- Holds eight RJ45 plugs, latch upward, in a patch panel; pitch 15.88.
- Datum: group centre, y back from the front, z from board top; mm.
- Plug (IEC 60603-7): opening 11.9 x 6.8, floor at z 2.7, body stop y 8.6; latch widths 6.3 and 4.06, catch 2.4 behind the front; nose stop y 11.2.
- Contact insert per port, from behind: body 9.2 wide, z 0.3 to 1.85, to y 20.4; nose 8.3 wide, z 0.9 to 1.85, from y 0.1; ears 11.28 wide from y 14.6, to be gripped; rear wall to z 9.2.
- Eight springs per insert, 8.34 wide in all: up from the board at y 16 and 18.54, over at z 8.1 at most, then down to the front, below z 5.1 at y 9.8. Spring toes press up at z 1.9, y 3.2 to 4.
- Board: 1.6 thick; 3.25 holes at x ±15.88 and ±47.64, y 10.3; 1.25 free beneath it.
- Steel window 127.8 x 14.2, z -0.35 to 13.85, entered from behind.
- Push 20 N, kept off solder joints. Moulds open straight, without slides.
- 120,000 a year.

Plugs enter from the front and inserts from the rear, so the mould opens along that line. The material is PBT-GF30 V0, stiff and fit for a soldered board.

The block is 127.2 x 13.5 x 20.6, drafted 0.5 degrees both ways from its middle, with a 0.5 chamfer to find the window. The latch shoulders would be undercuts from the front; a rear core forms the 6.3 wide room behind them, so no slide is needed. That leaves a roof of about 0.75 at the rear and 0.4 at the chamfered front edge.

A lip about 0.7 thick under the plug stops the spring toes. Grooves 11.2 wide grip the insert's ears. Blind pockets and rear cores thin the heavy plastic beside the latches and between ports.

Four pegs lie on the parting plane and carry the plug's push into the board. Moulded 2.9 x 5.2, they hold 34 mm³, enough to fill the 3.25 holes and form heads 5.4 across and 0.9 high when heat staked.

The model, in CadQuery:

```python
"""Jack housing. Its pegs are moulded long and loose; heat staking swells them in their holes and heads them under the board."""

import math

import cadquery as cq

DRAFT = 0.5
PORTS, PORT_PITCH = 8, 15.88
PORT_XS = [(i - (PORTS - 1) / 2) * PORT_PITCH for i in range(PORTS)]
WALL_XS = [(i - PORTS / 2) * PORT_PITCH for i in range(PORTS + 1)]
BOARD_T = 1.6
PEG_HOLE = 3.25
JACK_W, JACK_H, JACK_LEAD = 127.2, 13.5, 0.5
JACK_D = 20.6
PLUG_W, PLUG_H, PLUG_FLOOR, PLUG_STOP = 11.9, 6.8, 2.7, 8.6
STEP_W, STEP_TOP, LATCH_W, LATCH_TOP, CATCH = 6.3, PLUG_FLOOR + 8.3, 4.06, PLUG_FLOOR + 9.8, 2.4
NOSE_FLOOR, NOSE_STOP = 6.6, 11.2
POCKET_X, POCKET_Z, POCKET_W, POCKET_H = 5.6, 11.1, 3.1, 1.6
CHANNEL_W, SILL_H, LIP_Z = 8.4, 0.9, 1.9  # the insert's nose shows between a sill and a lip
SILL_END, LIP_END, ROOM_W, ROOM_H, ROOM_FRONT = 2.8, 4, 9.4, 9.5, 9.8
CORE_W, CORE_H, CORE_WALL, CORE_FRONT, CORE_R = 2, 8, 1.3, 2.4, 0.5
PEG_D, PEG_L, PEG_LEAD, PEG_Y, STAKE_D, STAKE_H = 2.9, 5.2, 0.4, JACK_D / 2, 5.4, 0.9
INSERT_TOP = 1.85
SEAT_W = 11.2
SEAT_FRONT = 14.6
PEG_AT = [(x, PEG_Y) for x in WALL_XS[1::2]]


def behind(y, z):
    """The upright plane y behind the face, centred at height z; its normal points to the front."""
    return cq.Workplane("XZ", origin=(0, y, z))


def block(width, bottom, top, start, end, draft=DRAFT):
    """A block with the given section at y = start, which spreads by the draft on its way to y = end."""
    height = top - bottom
    spread = 2 * abs(end - start) * math.tan(math.radians(draft))
    return (
        behind(start, (bottom + top) / 2)
        .rect(width, height)
        .workplane(offset=start - end)
        .rect(width + spread, height + spread)
        .loft()
    )


def core(width, height, bottom, front):
    """A rounded core from the rear up to y = front, which narrows by the draft."""
    return (
        behind(JACK_D, bottom + height / 2)
        .sketch()
        .rect(width, height)
        .vertices()
        .fillet(CORE_R)
        .finalize()
        .extrude(JACK_D - front, taper=DRAFT)
    )


def front_cores():
    """The hollows of the jack housing that open to the front."""
    port = block(PLUG_W, PLUG_FLOOR, PLUG_FLOOR + PLUG_H, PLUG_STOP, 0)  # the plug's body
    port = port.union(block(STEP_W, NOSE_FLOOR, STEP_TOP, NOSE_STOP, 0))  # its nose
    port = port.union(block(LATCH_W, PLUG_FLOOR, LATCH_TOP, CATCH, 0, draft=0))  # its latch, between the two shoulders
    port = port.union(block(CHANNEL_W, SILL_H, LIP_Z, SILL_END, 0, draft=0))  # the insert's nose
    pocket = block(POCKET_W, POCKET_Z - POCKET_H / 2, POCKET_Z + POCKET_H / 2, 0, PLUG_STOP, draft=-DRAFT)
    for x in (-POCKET_X, POCKET_X):  # blind pockets
        port = port.union(pocket.translate((x, 0, 0)))
    return [port.translate((x, 0, 0)) for x in PORT_XS]


def rear_cores():
    """The hollows of the jack housing that open to the rear."""
    port = block(STEP_W, STEP_TOP, LATCH_TOP, CATCH, JACK_D)  # room for the latch behind its shoulders
    # Room for the insert and its springs, in steps from under the lip up to the latch's room
    for y, width, top in ((SILL_END, ROOM_W, LIP_Z), (LIP_END, ROOM_W, PLUG_FLOOR), (PLUG_STOP, CHANNEL_W, NOSE_FLOOR),
                          (ROOM_FRONT, ROOM_W, ROOM_H), (NOSE_STOP + CORE_WALL, CHANNEL_W, STEP_TOP)):
        port = port.union(block(width, 0, top, y, JACK_D))
    port = port.union(block(SEAT_W, SILL_H, INSERT_TOP, SEAT_FRONT, JACK_D, draft=0))  # grooves for the insert's ears
    # coring between two ports, and at the ends
    wall = core(CORE_W, CORE_H, CORE_WALL, CORE_FRONT).union(
        core(PORT_PITCH - ROOM_W - 2 * CORE_WALL, JACK_H - INSERT_TOP - 2 * CORE_WALL, INSERT_TOP + CORE_WALL, ROOM_FRONT)
    )
    return [port.translate((x, 0, 0)) for x in PORT_XS] + [wall.translate((x, 0, 0)) for x in WALL_XS]


staked = True

hollows = front_cores() + rear_cores()
jack = block(JACK_W, 0, JACK_H, PEG_Y, 0, draft=-DRAFT).union(block(JACK_W, 0, JACK_H, PEG_Y, JACK_D, draft=-DRAFT))
jack = jack.faces("<Y").edges().chamfer(JACK_LEAD)  # leads it into its window
if staked:
    pegs = (
        cq.Workplane("XY", origin=(0, 0, -BOARD_T - STAKE_H))
        .pushPoints(PEG_AT)
        .circle(STAKE_D / 2)
        .extrude(STAKE_H)
        .pushPoints(PEG_AT)
        .circle(PEG_HOLE / 2)
        .extrude(STAKE_H + BOARD_T + CORE_WALL / 2)
    )
else:
    pegs = (
        cq.Workplane("XY", origin=(0, 0, -PEG_L))
        .pushPoints(PEG_AT)
        .circle(PEG_D / 2)
        .extrude(PEG_L + CORE_WALL / 2)
    )
jack = jack.union(pegs).faces("<Z").edges("%CIRCLE").chamfer(PEG_LEAD)
for hollow in hollows:
    jack = jack.cut(hollow)

result = jack
```
